A 2.9 kg walking robot stands on one foot at a time, and this is the plate it stands on. Take the sole's middle on the floor as datum, with x outward, y along the foot and z up, in mm. A 3 mm rubber tread is glued underneath. Above lies a flat bracket, 66 × 50, with four screws for both at (±22, ±12), driven from below. The ankle's roll axis runs fore and aft at x = −7, z = 33.5, and its servo gives 2.3 N m. The other foot's middle is 94 away, at x = −94. When the leg leans fully inward, its bracket passes x = −36.5 at z = 13 and comes down to about z = 7 at x = −41. The edges knock against door sills and the other foot. At two a robot, 800 are needed a year.

The sole has to be wide enough to balance on, yet clear the other foot and the leaning leg. I make it 72 mm wide and 108 mm long. The inner edge at x = −36 passes the leg's bracket by only about 0.5 mm at the end of its travel, and two such soles stand 22 mm apart. The flat floor that carries the tread ends 40 mm outside the ankle axis, so the foot tips at 2.9 × 9.81 × 0.040 = 1.1 N m, about half of what the servo gives.

A flat 1.5 mm sheet would bend at the first knock. A rim 10 mm high along each of the four sides stiffens it and turns a smooth face to sills and to the other foot. It is laser-cut from 5052-H32 and folded, toe and heel first.

The corners are cut off at 45°, so the rims need no joint there. Four 3.4 mm holes take the screws.

The model, in build123d:

```python
"""Foot tray. The sole plate, with a rim folded up along each edge."""

from build123d import *

X, Y, Z = Vector(1, 0, 0), Vector(0, 1, 0), Vector(0, 0, 1)
T = 1.5  # bracket sheet, and its inside bend radius
M3_CLEAR = 3.4
SOLE_L = 108
SOLE_W = 72
PAD_T, RIM_H, SOLE_CORNER = 3, 10, 8
FOOT_SCREWS = [(x, y) for x in (-22, 22) for y in (-12, 12)]


def outline(*corners):
    """A face through corners (x, y), or (x, y, radius) where it is rounded."""
    with BuildSketch() as face:
        Polygon(*[corner[:2] for corner in corners], align=None)
        for x, y, radius in (corner for corner in corners if len(corner) > 2):
            fillet(face.vertices().sort_by_distance((x, y, 0))[0], radius)
    return face.sketch


def both_sides(*half):
    """An outline that is symmetric about its y axis."""
    return outline(*half, *[(-x, *rest) for x, *rest in reversed(half) if x])


def holes(d, places):
    with BuildSketch() as sketch:
        with Locations(*places):
            Circle(d / 2)
    return sketch.sketch


def bend(centre, start, end, length, t=T):
    """The bend between two walls, which lie toward start and end from its centre line."""
    with BuildPart() as part:
        with BuildSketch(Plane(centre, x_dir=start, z_dir=start.cross(start.cross(end)))):
            with Locations((1.5 * t, 0)):
                Rectangle(t, length)
        revolve(axis=Axis(centre, start.cross(end)), revolution_arc=start.get_angle(end))
    return part.part


def sole_plan(inset):
    x, y = SOLE_W / 2 - inset, SOLE_L / 2 - inset
    return both_sides((x - SOLE_CORNER, -y), (x, SOLE_CORNER - y), (x, y - SOLE_CORNER), (x - SOLE_CORNER, y))


x, y, root = SOLE_W / 2 - 2 * T, SOLE_L / 2 - 2 * T, PAD_T + 2 * T
with BuildPart() as tray:
    with BuildSketch(Plane.XY.offset(PAD_T)):
        add(sole_plan(2 * T))
        add(holes(M3_CLEAR, FOOT_SCREWS), mode=Mode.SUBTRACT)
    extrude(amount=T)
    for way, reach, half in ((X, x, y - SOLE_CORNER), (-X, x, y - SOLE_CORNER), (Y, y, x - SOLE_CORNER), (-Y, y, x - SOLE_CORNER)):
        add(bend(way * reach + Z * root, -Z, way, 2 * half))
        with BuildSketch(Plane(way * (reach + T), x_dir=Z.cross(way), z_dir=way)):
            add(both_sides((half, root), (half, PAD_T + RIM_H, 3)))
        extrude(amount=T)

result = tray.part
```
